The front of a desk camera's head shows the lens and carries the 10 g camera behind it, and comes off for repair. With the origin on the lens axis in the outer face and z running inward, it closes a housing 60 square with corners of radius 5.5 that starts at z 3; its hollow is 57.6 square, with corner bosses reaching in to 21.75 from the centre lines, M3 threads on a 49 square and a key 1.5 high and 7.6 wide at its root in the middle of the top. The camera's lens ring is 16.4 across and stands 1 proud, a lock ring of 21 begins at z 3.2, and the board hangs on four 7 mm standoffs with 3 mm M2 studs, on a 28 square, its front at z 13. Household dust must stay out, and the screws are low-head M3, 5.5 across and 2 high; 500 plates a year.

Seen from the front this is the product, so it is milled from 6061 and anodised black like a metal housing, with a 0.5 chamfer round its edge.

The plate is 3 thick where it meets the housing and is hollowed to a skin of 1.2 behind. That leaves 2 mm between skin and lock ring, where a foam ring can be squeezed against dust. A lip 1 high enters the housing with 0.1 of play; its corners are cut by 13 to pass the bosses, and a notch at the top takes the key and marks which way up the camera's board goes.

Counterbores of 5.7 x 2.2 sink the screw heads by 0.2 and leave 0.8 under them. The lens hole is 16.8, a gap of 0.2 all round.

Four bosses rise to z 6, which with the 7 mm standoffs puts the board at 13. Their M2 threads are 3.7 deep and blind, so nothing shows outside.

The model, in build123d:

```python
"""Faceplate. Seen from the front x runs right and y down, so the top is at -y."""

from math import cos, radians, tan
from build123d import *

EDGE, LEAD = 0.5, 0.3  # chamfers on edges that show, and lead-ins
HEAD_W = 60
HEAD_R = 5.5
FACE_PITCH = 49
LENS_D = 16.4
HEAD_WALL = 1.2
PITCH = {2: 0.4, 2.5: 0.45, 3: 0.5, 12: 0.5}
CLEAR = {2: 2.4, 2.5: 2.9, 3: 3.4}
POINT = 118
PLATE_T, PLATE_SKIN, LIP_H, LIP_W, LIP_PLAY, LIP_CORNER, LIP_R = 3, 1.2, 1, 1.2, 0.1, 13, 6
FACE_CBORE, FACE_CBORE_H = 5.7, 2.2
HEAD_ROOM = HEAD_W - 2 * HEAD_WALL
KEY_NOTCH = 9
CAMERA_PITCH = 28
CAMERA_BOSS_D = 5
CAMERA_BOSS_H = 6
CAMERA_THREAD = 3.7
LENS_HOLE = LENS_D + 0.4
UP = (Align.CENTER, Align.CENTER, Align.MIN)


def square(pitch):
    return [(x * pitch / 2, y * pitch / 2) for x, y in ((1, 1), (-1, 1), (-1, -1), (1, -1))]


def level(z):
    return Plane.XY.offset(z)


def rim(part, z):
    """The outer edges of the largest flat face at that height."""
    return part.faces().filter_by(Plane.XY).filter_by_position(Axis.Z, z - 1e-3, z + 1e-3).sort_by(SortBy.AREA)[-1].outer_wire().edges()


def drilled_depth(d, thread):
    return thread + 2 * PITCH[d]


def blind(d, depth, pilot, pilot_depth):
    """A tapped or reamed blind hole down from z = 0, with the pilot hole and its point below."""
    with BuildPart(mode=Mode.PRIVATE) as hole:
        with BuildSketch(Plane.XZ):
            Polygon((0, 0), (0, -pilot_depth - pilot / 2 / tan(radians(POINT / 2))), (pilot / 2, -pilot_depth), (pilot / 2, -depth), (d / 2, -depth), (d / 2, 0), align=None)
        revolve(axis=Axis.Z)
    return hole.part


def tapped(d, thread):
    return blind(d, thread, d - PITCH[d], drilled_depth(d, thread))


def head_outline():
    with BuildSketch(mode=Mode.PRIVATE) as s:
        RectangleRounded(HEAD_W, HEAD_W, HEAD_R)
    return s.sketch


def face_lip(inset=0):
    """The lip that enters the head shell, clear of its corner bosses."""
    wide = HEAD_ROOM - 2 * (LIP_PLAY + inset)
    with BuildSketch(mode=Mode.PRIVATE) as s:
        Rectangle(wide, wide)
        chamfer(s.vertices(), LIP_CORNER - 2 * inset * (1 - cos(radians(45))))
        fillet(s.vertices(), LIP_R - inset)
    return s.sketch


def key_notch():
    """It takes the shell's key, so that the face goes on one way only, and it marks the top for the camera board."""
    with BuildSketch(mode=Mode.PRIVATE) as s:
        with Locations((0, -HEAD_ROOM / 2)):
            RectangleRounded(KEY_NOTCH, KEY_NOTCH, 2.5)
    return s.sketch


def head_plate(lip):
    """Origin in the outer face, z into the head."""
    with BuildPart(mode=Mode.PRIVATE) as plate:
        extrude(head_outline(), PLATE_T)
        chamfer(rim(plate, 0), EDGE)
        extrude(level(PLATE_T) * lip(), LIP_H)
        chamfer(rim(plate, PLATE_T + LIP_H), LEAD)
        extrude(level(PLATE_SKIN) * lip(LIP_W), PLATE_T + LIP_H, mode=Mode.SUBTRACT)
    return plate.part


with BuildPart() as plate:
    add(head_plate(face_lip))
    with Locations(*[Location((x, y, 0), (180, 0, 0)) for x, y in square(FACE_PITCH)]):
        CounterBoreHole(CLEAR[3] / 2, FACE_CBORE / 2, FACE_CBORE_H)
    Hole(LENS_HOLE / 2)
    extrude(level(PLATE_T) * key_notch(), LIP_H, mode=Mode.SUBTRACT)
    with Locations(*square(CAMERA_PITCH)):
        Cylinder(CAMERA_BOSS_D / 2, CAMERA_BOSS_H, align=UP)
    with Locations(*[(x, y, CAMERA_BOSS_H) for x, y in square(CAMERA_PITCH)]):
        add(tapped(2, CAMERA_THREAD), mode=Mode.SUBTRACT)

result = plate.part
```
